Drivers tighten the strap on our hand truck by pulling a flat steel lever sideways, often with wet gloves. The lever's end is a straight blade, 20 mm wide and 6 mm thick, and the pull goes against its narrow edge. We want a grip on it. The first 102 mm from the tip are free; after that comes the eye for a spring.

Expect pulls of 200 N, many times a day, in rain and frost. The grip mustn't slide off or leave the blade's tip bare. One per truck, 2,000 a year.

A 6 mm steel edge under 200 N hurts: over an 85 mm hand that is 0.4 MPa. With 4 mm of rubber all round, the edge grows to 14 mm and the pressure falls to 0.17 MPa.

The grip is 104 mm long. Its slot takes 100 mm of the blade, which stops short of the spring's eye, and a 4 mm wall closes the end over the tip. Four ribs, each 8 mm wide and 2 mm proud, give a wet glove something to hold. The long edges and the closed end are rounded to 5 mm.

It is pressed from rubber in a two-part mould, round a steel blade that draws out lengthwise. For that the slot is plain and straight, 20 x 6 mm like the lever. A straight slot has nothing to lock it, so the grip is glued on.

The part in FreeCAD (millimetres):

```python
"""Grip."""

import FreeCAD as App
import Part
from FreeCAD import Vector

RATCHET_T = 6
LEVER_W = 20
GRIP_L = 104
GRIP_WALL = 4

w, h = LEVER_W + 2 * GRIP_WALL, RATCHET_T + 2 * GRIP_WALL

body = Part.makeBox(GRIP_L, w, h, Vector(0, -w / 2, -h / 2))
# every edge except those of the open end
body = body.makeFillet(5, [e for e in body.Edges if e.BoundBox.XMin < 1])

rib = Part.makeBox(
    8, w + 4, h + 4, Vector(GRIP_L - 60 - 8, -(w + 4) / 2, -(h + 4) / 2)
)
# edges along X
rib = rib.makeFillet(7, [e for e in rib.Edges if e.BoundBox.XLength > 1])
for i in range(4):
    body = body.fuse(rib.translated(Vector(17 * i, 0, 0)))

slot = Part.makeBox(
    GRIP_L, LEVER_W, RATCHET_T, Vector(GRIP_WALL, -LEVER_W / 2, -RATCHET_T / 2)
)

result = body.cut(slot)
Part.show(result)
```
